A rover's battery box rides on a welded aluminium tray that slides out for service. Three rungs cross the tray under the box, and this is one of them; six are needed a year. The tray's side rails are 30 mm square tubes with their inner faces 420 mm apart, and the box's floor lies level with their tops.

Measured from the middle of the tray, the box is held by M6 screws at 120 mm to either side, on the first and last rungs only. The screws come up from below through welded-in sleeves of 12 mm outside diameter. The box weighs 60 kg. The most heavily loaded rung takes half of it, and a bump trebles that to 0.9 kN, spread over the rung's length. These rungs and their screws may hang no more than 34 mm below the box's floor, as snow passes beneath.

Spread over 420 mm, 0.9 kN bends the rung with 0.9 x 420 / 8 = 47 N m. A 6061 square tube of 30 x 30 x 2 has a section modulus of about 1,910 mm³, so it sees 25 MPa in the middle. At the screw holes the moment is a third lower but the flanges are cut, and the stress comes out about the same.

The tube is as deep as the side rails, so its top meets the box's floor and its underside stays above the limit. It is sawn square to 420 mm to fit between the rails and drilled 12.2 mm right through at 120 mm either side of the middle.

All three rungs are drilled alike in one jig. In the one without screws, the open holes vent the tube while its ends are welded shut.

The part in FreeCAD (millimetres):

```python
"""Tray rung."""

import FreeCAD as App
import Part
from FreeCAD import Vector

LIGHT_TUBE = 30
LIGHT_WALL = 2
SLEEVE_HOLE = {6: 12.2, 8: 16.25}
TRAY_Y = 225
TRAY_BOLT = (200, 120)


def box_tube(width, height, wall, length):
    outer = Part.makeBox(length, width, height, Vector(-length / 2, -width / 2, -height / 2))
    corners = [e for e in outer.Edges if abs(e.CenterOfMass.x) < 0.001]
    outer = outer.makeFillet(wall, corners)
    inner = Part.makeBox(
        length + 2,
        width - 2 * wall,
        height - 2 * wall,
        Vector(-length / 2 - 1, -width / 2 + wall, -height / 2 + wall),
    )
    return outer.cut(inner)


def drill(shape, points, d, top, depth):
    for x, y in points:
        shape = shape.cut(Part.makeCylinder(d / 2, depth, Vector(x, y, top - depth)))
    return shape


length = 2 * TRAY_Y - LIGHT_TUBE
holes = [-TRAY_BOLT[1], TRAY_BOLT[1]]
section = (LIGHT_TUBE, LIGHT_TUBE, LIGHT_WALL)
d = SLEEVE_HOLE[6]

tube = box_tube(*section, length)
# start above the tube and end below it, so the holes pass both walls
tube = drill(tube, [(x, 0) for x in holes], d, section[1] / 2 + 1, section[1] + 2)

result = tube
Part.show(result)
```
